- Keeps the middle tube of a digging arm's stick centred between two boom tubes on their common shaft.
- Shaft: 11.95 mm in diameter, level, across the arm.
- Middle stick tube: 25 mm wide, centred at 0. It swings through 72° relative to the boom.
- Boom tubes: inner faces at 85.5 mm each side. Each has a composite bush whose flange is 20 mm across and stands 1 mm proud of that face.
- The joint needs about 0.2 mm of end play on each side.
- Only side thrust acts here. Dust is everywhere, and the shaft is pushed in from one side with the tubes already in place.
- Two a year.

From the stick tube's face at 12.5 mm to the bush flange at 84.5 mm there are 72 mm. With 0.2 mm of end play the spacer is 71.8 mm long.

Its outside is 20 mm, the same as the bush flange, so the thrust uses three quarters of the flange, all but what the chamfers and the bore leave free, and no edge digs into the lining. The bore is 12.5 mm: the shaft passes freely and bears only where it should.

A loose sleeve would drop out of line just as the shaft is pushed through. I bond each spacer to the side of the stick tube, lined up on a dummy shaft. It then swings with the stick and slides only on the bush flange, which is made for that.

6061-T6 is enough for side thrust and light at the far end of an arm. It is turned from bar, with square faces and 0.4 mm chamfers.

CAD program (FreeCAD, mm):

```python
"""Long apex spacer. It runs along z, and z = 0 is the end bonded to the stick tube, 12.5 from the tube's middle."""

import FreeCAD as App
import Part
from FreeCAD import Vector

LEAD_IN = 0.4  # chamfer of bores, spigots and shaft ends
PLAY = 0.2  # end play of a pivot, each side
PIVOT = 12
BUSH_LIP = 1
TUBE = 25  # square frame tube
BOOM_Y = 98


def spacer(outside, bore, length, edge=LEAD_IN):
    sleeve = Part.makeCylinder(outside / 2, length)
    sleeve = sleeve.cut(Part.makeCylinder(bore / 2, length))
    return sleeve.makeChamfer(edge, [e for e in sleeve.Edges if isinstance(e.Curve, Part.Circle)])


result = spacer(20, PIVOT + 0.5, BOOM_Y - TUBE - BUSH_LIP - PLAY)
Part.show(result)
```
